Rain must stay out of an electrical box whose side lid comes off for service. The box's mouth is 126 mm wide and 117 mm high. Just inside it lies a flat steel lip, 7 mm wide, with round ears of 7 mm radius at the lid's screws. When the lid is tight, exactly 2 mm remain between lid and lip.

Three M4 screws pass through that gap into nuts in the lip, which are open behind. From the mouth's lower front corner they lie at 116 mm back and 17 mm up, 116 and 77 mm, and 30 and 107 mm. A circuit board goes in and out through the opening, which must stay free. The seal should stay with the lid when it is taken off. Temperatures run from 0 to 45 °C; 200 a year.

The gap is set by metal, so the seal only has to fill it with a light, even pressure. I use closed-cell EPDM foam, 3 mm thick, which the lid squeezes by a third to 2 mm. Closed cells do not soak up water, and an adhesive back holds it on the lid.

It is cut as one ring, so there is no corner joint to leak. The outside stays 0.4 mm clear of the mouth, so the foam does not catch when the lid goes on. The inside follows the lip at 112 × 103 mm and leaves the opening free. That makes a strip 6.6 mm wide. The screws pass through the sealed gap and could leak too, so the ring widens to a 14 mm ear round each of them, with a 4.5 mm hole and nearly 5 mm of foam all round. The ear keeps water at a screw from spreading through the gap, but not from creeping along the thread and out of the open nut into the box. So each of the three screws must be bedded in sealant, under its head and on its thread, and again each time the lid has been off.

CAD program (build123d, mm):

```python
"""Lid gasket. x runs back, y up and z towards the lid, so the adhesive is on z = 3. The mouth's lower front corner lies at (72, 91)."""

from build123d import *

CLEAR = {3: 3.4, 4: 4.5, 5: 5.5, 6: 6.6, 8: 9, 10: 11}
BEAM_H = 75
REST = (30, 24, 8)
DECK_H, DECK_T = BEAM_H + REST[2], 8
DECK_TOP = DECK_H + DECK_T
LIFT_FRONT = 72
LIFT_BACK = 198
FRAME_W = 7
GASKET_T = 3
BOX_H = 208
LID_SCREWS = ((188, 108), (188, 168), (102, 198))


def box_mouth(inset, hole):
    """The rim of the box's mouth, with ears round the lid's screws."""
    width, height = LIFT_BACK - LIFT_FRONT, BOX_H - DECK_TOP
    with BuildSketch() as rim:
        with Locations((LIFT_FRONT + width / 2, DECK_TOP + height / 2)):
            Rectangle(width - 2 * inset, height - 2 * inset)
            RectangleRounded(width - 2 * FRAME_W, height - 2 * FRAME_W, 3, mode=Mode.SUBTRACT)
        with Locations(*LID_SCREWS):
            Circle(FRAME_W)
            Circle(hole / 2, mode=Mode.SUBTRACT)
    return rim.sketch


with BuildPart() as gasket:
    extrude(box_mouth(0.4, CLEAR[4]), GASKET_T)

result = gasket.part
```
